A 7.6 kg battery stands on the equipment deck in a helicopter's nose. Stops on the deck keep it from sliding fore and aft; this part keeps it down and from shifting sideways. Datum: deck surface, middle of the battery.

- Battery: 220 mm across, 160 mm fore and aft, 150 mm high, upper side edges rounded to 4 mm.
- A rubber pad, 200 × 20 × 3 mm, goes between part and battery. It should be squeezed by about a quarter.
- Deck threads: M5, 121 mm left and right, with washers 15 mm across.
- The terminals stand 55 mm behind the middle and must stay clear.
- Load: 150 N upward, with steady vibration.
- The battery comes out often for charging.
- 20 a year.

The strap is a band of stainless 304, 25 mm wide and 1.5 mm thick. Its pad presses with up to 200 N, so each leg carries 100 N over 37.5 mm², under 3 MPa of plain tension. Bending is the harder case. The leg stands 11.25 mm outside the pad's end, so 100 N bends the band with up to 1,125 N mm. Its section modulus is 9.4 mm³, which gives about 120 MPa, and 304 yields at about 210 MPa. A band of 0.8 mm has only 2.7 mm³; at about 400 MPa it would stay bent. Stainless stands repeated handling, and the strip is laser-cut flat and then bent.

The bends set the clamping force, not the fitter. With both feet on the deck, the band's underside lies 152.25 mm up. The 3 mm pad over a 150 mm battery is then squeezed by 0.75 mm, a quarter, as long as the top stays flat. Solid rubber of 200 × 20 mm would need thousands of newtons for that, so closed-cell sponge rubber is asked of the pad's designer: at about 0.05 MPa for a quarter's squeeze it presses with 200 N. A plain band is too weak even for this: over its span of 222 mm, 1.5 mm sheet bows up by 0.75 mm under less than 40 N, and the pad would be pressed only near its ends. So both long edges of the top are turned up, 15 mm high over the pad's length. They raise its second moment of area from 7 to about 1,800 mm⁴, and 200 N bows it by little more than 0.1 mm. The pad's middle is still squeezed by over 0.6 mm. Even if all of it were squeezed no more than that, it would press with 160 N, more than the load of 150 N. The legs stand 0.5 mm off the battery's sides, so the strap lifts off easily but the battery can't shift far.

The feet turn outward with 5.5 mm holes at 121 mm. Their bends have an inside radius of 1 mm, so the foot's flat begins 0.5 mm before the 15 mm washer's edge and the washer sits flat; with 2 mm it would ride 0.5 mm up the bend. Over its turned-up edges the strap is 30 mm wide, which leaves 32 mm to the terminals, themselves 16 mm across. Two screws release it. Once loose, though, the steel can bridge the terminals, which are 120 mm apart, and short the battery; its black paint soon wears through. So two push-on insulating caps, for terminals 16 mm across and 14 mm high, are asked of the designer of the battery's wiring. Each goes on as soon as its lead is off, before the strap is loosened, and stays on until the strap is screwed down again.

The model, in CadQuery:

```python
"""Battery strap."""

import cadquery as cq

SIDES = (1, -1)
CLEAR = {3: 3.4, 4: 4.5, 5: 5.5, 6: 6.6, 8: 9, 10: 11}


def mirrored(half):
    """The corners of an outline that is symmetric about x = 0, from those with x > 0."""
    return [*half, *[(-x, z) for x, z in half[::-1]]]


BATTERY = (220, 160, 150)
STRAP_WIDE = 25
STRAP_THICK = 1.5
STRAP_BEND = 1  # inside radius at the feet and the rims; a larger one would lift the washers
STRAP_RIM = 15  # height of the top's turned-up edges, which keep it flat on its pad
STRAP_FOOT = 11
PAD = (200, 20, 3)

size = BATTERY
edge = 4

inner = size[0] / 2 + 0.5
outer = inner + STRAP_THICK
end = inner + STRAP_THICK / 2 + STRAP_FOOT + 10
under = size[2] + 0.75 * PAD[2]  # it squeezes its pad by a quarter
top = under + STRAP_THICK

# The bent strip, from foot to foot
strap = (
    cq.Workplane("XZ")
    .polyline(mirrored([(inner, under), (inner, 0), (end, 0), (end, STRAP_THICK), (outer, STRAP_THICK), (outer, top)]))
    .close()
    .extrude(STRAP_WIDE / 2, both=True)
)
for x, z, radius in [
    (outer, STRAP_THICK, STRAP_BEND),
    (inner, 0, STRAP_BEND + STRAP_THICK),
    (inner, under, edge),
    (outer, top, edge + STRAP_THICK),
]:
    for s in SIDES:
        strap = strap.edges(cq.selectors.NearestToPointSelector((s * x, 0, z))).fillet(radius)

# The stiffened top; the rims' bends begin at the band's edges, so they need no relief cuts
rim_inside = STRAP_WIDE + 2 * STRAP_BEND
channel = (
    cq.Workplane("XY", origin=(0, 0, under))
    .box(PAD[0], rim_inside + 2 * STRAP_THICK, STRAP_RIM, centered=(True, True, False))
    .edges("|X and <Z")
    .fillet(STRAP_BEND + STRAP_THICK)
)
hollow = (
    cq.Workplane("XY", origin=(0, 0, top))
    .box(PAD[0], rim_inside, STRAP_RIM, centered=(True, True, False))
    .edges("|X and <Z")
    .fillet(STRAP_BEND)
)
strap = strap.union(channel.cut(hollow))

# Screw holes in the feet
holes = (
    cq.Workplane("XY")
    .pushPoints([(s * (size[0] / 2 + STRAP_FOOT), 0) for s in SIDES])
    .circle(CLEAR[5] / 2)
    .extrude(STRAP_THICK)
)

result = strap.cut(holes)
```
